A mobile robot backs onto a dock whose sprung jaws, one above the other, grip a tongue 60 wide and 8 thick. Design the socket that holds this tongue. A bump pushes it forward with 160 N. It passes 45 A at 23 V, several times a day, in dusty halls.

Datum: the tongue's root, mid-thickness; X forward, Z up, mm.
- Two copper contacts, 2 thick and 60 wide, form the tongue's faces from x = −16 to 1.5. Their tails, 16 wide, run to x = 19: the upper at y = 18, the lower at y = −18. Each has an M5 terminal at x = 11.
- Chassis top: z = −43, with M4 nuts at x = 11, y = ±46.
- The body's opening: 81 wide, z from −23.5 to 21.5. The body ends at x = −25.
- A castor dome of R42 stands at x = 60, its top at z = −13. Its pivot lies beyond x = 22, from y = 44 to 64.

3,000 a year.

The contacts must sit firmly and stay apart, so I mould the socket round them in glass-filled, flame-retardant PA6. Screwed-on contacts would put heads where the jaws slide.

The tongue's core is 4 thick. Ahead of the copper, a plastic nose tapers from 8 to 3 over 5 mm and spreads the jaws before they touch metal. A hood with walls 3 mm thick at the root and 2.5 at the mouth reaches 3 mm past the nose and takes the knocks. Inside, a fin 26 high stands between the two terminals and ends level with the castor dome's top.

A bump of 160 N acts 43 above the chassis: 6.9 N m. A bare upright plate would bend, so each foot has a gusset on its inner side, 34 long and nearly as high as the hood, behind the hood's wall. The feet are cut short outside the gussets to clear the castor's pivot.

The mould opens along X. The upright holes in the 4 mm feet are therefore drilled afterwards.

CAD program (build123d, mm):

```python
"""Charge socket. A hood round a tongue that the dock's jaws grip from above and below, moulded round its two contacts. Origin: the tongue's root."""

import math
from build123d import *

DRAFT = 1
SOCKET_W, SOCKET_LOW, SOCKET_TOP, SOCKET_DEPTH, SOCKET_WALL = 80, 45, 89, 24, 3
TONGUE_Z = 68
TONGUE_W = 60
TONGUE_T = 4
TONGUE_L = 21
NOSE_L, NOSE_TIP = 5, 3  # the ramp that spreads the jaws of the dock
FOOT_L, SOCKET_FOOT, SOCKET_BOLT_X, SOCKET_BOLT_Y, TERMINAL_Y = 20, 110, 11, 46, 18
FOOT_T, FOOT_WEB, FOOT_FILLET, GUSSET_L = 4, 20, 1.5, 34  # each foot lies between a low web and a gusset nearly as high as the hood
FIN_H = 26  # between the terminals, clear of the rear castor's dome
CONTACT_T = 2
CONTACT_TAIL = 16
PLATE_Z = 22
PLATE_T = 3
PLATE_TOP = PLATE_Z + PLATE_T
CLEAR = {3: 3.4, 4: 4.5, 5: 5.5, 6: 6.6, 8: 8.5}


def lean(rise, angle=DRAFT):
    return rise * math.tan(math.radians(angle))


def outline(corners, plane=Plane.XY):
    """A polygon from its corners (u, v) or (u, v, radius)."""
    turn = sum(a[0] * b[1] - b[0] * a[1] for a, b in zip(corners, corners[1:] + corners[:1]))
    face = Face(Wire.make_polygon([c[:2] for c in (corners if turn > 0 else corners[::-1])]))
    for u, v, radius in (c for c in corners if len(c) > 2):
        face = face.fillet_2d(radius, [face.vertices().sort_by_distance((u, v, 0))[0]])
    return face.moved(plane.location)


CONTACTS = [Rot(turn, 0, 0) * Pos(0, 0, TONGUE_T / 2) for turn in (0, 180)]  # plus above, minus below


def tongue():
    """The core between the contacts, and the nose that rises flush with their faces."""
    half, back = TONGUE_W / 2 - 2, NOSE_L - TONGUE_L
    side = [(1, TONGUE_T / 2), (back, TONGUE_T / 2), (back, TONGUE_T / 2 + CONTACT_T), (-TONGUE_L, NOSE_TIP / 2)]
    plan = [(1, half), (-TONGUE_L - 1, half - lean(TONGUE_L))]
    with BuildPart(mode=Mode.PRIVATE) as core:
        extrude(outline(side + [(x, -z) for x, z in side[::-1]], Plane.XZ), TONGUE_W, both=True)
        extrude(outline(plan + [(x, -y) for x, y in plan[::-1]]), TONGUE_W, both=True, mode=Mode.INTERSECT)
    return core.part


def socket_feet(foot, top):
    """Two channels whose tall inner sides stand behind the hood's walls and lead the dock's push into the chassis; only the soles of these inner sides have no draft."""
    inner, outer, floor = SOCKET_W / 2, SOCKET_FOOT / 2, foot + FOOT_T
    section = [(inner - SOCKET_WALL, foot - 1), (inner, foot - 1), (inner, foot), (outer, foot), (outer, foot + FOOT_WEB), (outer - SOCKET_WALL, foot + FOOT_WEB),
               (outer - SOCKET_WALL, floor, FOOT_FILLET), (inner, floor, FOOT_FILLET), (inner, top), (inner - SOCKET_WALL, top)]
    with BuildPart(mode=Mode.PRIVATE) as feet:
        extrude(outline(section, Plane.YZ.offset(SOCKET_WALL)), GUSSET_L, taper=0.5)
        extrude(outline([(0, foot), (GUSSET_L, foot), (GUSSET_L, floor + 3), (SOCKET_WALL + 1, top + 1), (0, top + 1)], Plane.XZ), SOCKET_FOOT, both=True, mode=Mode.INTERSECT)
        extrude(outline([(FOOT_L, outer + 1), (FOOT_L, inner + 3.5, 2), (GUSSET_L + 1, inner + 2), (GUSSET_L + 1, outer + 1)]), foot - 1, mode=Mode.SUBTRACT)  # clears the castor's pivot
        mirror(about=Plane.XZ)
    return feet.part


def make_charge_contact(pierced=True):
    half, a, b = TONGUE_W / 2, TERMINAL_Y - CONTACT_TAIL / 2, TERMINAL_Y + CONTACT_TAIL / 2
    front, shoulder = NOSE_L - TONGUE_L, SOCKET_WALL / 2
    with BuildPart(mode=Mode.PRIVATE) as contact:
        extrude(outline([(front, -half, 2), (shoulder, -half, 1), (shoulder, a, 1), (FOOT_L - 1, a, 3), (FOOT_L - 1, b, 3), (shoulder, b, 1), (shoulder, half, 1), (front, half, 2)]), CONTACT_T)
        if pierced:
            with Locations((SOCKET_BOLT_X, TERMINAL_Y)):
                Hole(CLEAR[5] / 2)
    return contact.part


drilled = True

foot, top, middle = PLATE_TOP - TONGUE_Z, SOCKET_TOP - TONGUE_Z, (SOCKET_LOW + SOCKET_TOP) / 2 - TONGUE_Z
half = SOCKET_W / 2 + 1
with BuildPart() as socket:
    right = [(SOCKET_FOOT / 2, foot), (SOCKET_FOOT / 2, foot + FOOT_WEB + 3, 3), (half, foot + 2 * FOOT_WEB, 5), (half, top + 1, 6)]
    extrude(outline(right + [(-c[0], *c[1:]) for c in right[::-1]], Plane.YZ), SOCKET_WALL)
    with BuildSketch(Plane.YZ), Locations((0, middle)):
        RectangleRounded(SOCKET_W, SOCKET_TOP - SOCKET_LOW, 5.5)
    extrude(amount=-SOCKET_DEPTH, taper=0.6)
    with BuildSketch(Plane.YZ), Locations((0, middle)):
        RectangleRounded(SOCKET_W - 2 * SOCKET_WALL, SOCKET_TOP - SOCKET_LOW - 2 * SOCKET_WALL, 2.5)
    extrude(amount=-SOCKET_DEPTH, taper=-0.6, mode=Mode.SUBTRACT)
    add(tongue())
    with BuildSketch(Plane.YZ.offset(SOCKET_WALL)):
        Rectangle(SOCKET_WALL - 0.5, FIN_H)  # the fin between the terminals
    extrude(amount=FOOT_L - SOCKET_WALL, taper=0.5)
    add(socket_feet(foot, top - 5))
    with Locations(*CONTACTS):
        add(make_charge_contact(), mode=Mode.SUBTRACT)
    if drilled:
        with Locations(*[(SOCKET_BOLT_X, s * SOCKET_BOLT_Y) for s in (1, -1)]):
            Hole(CLEAR[4] / 2)

result = socket.part
```
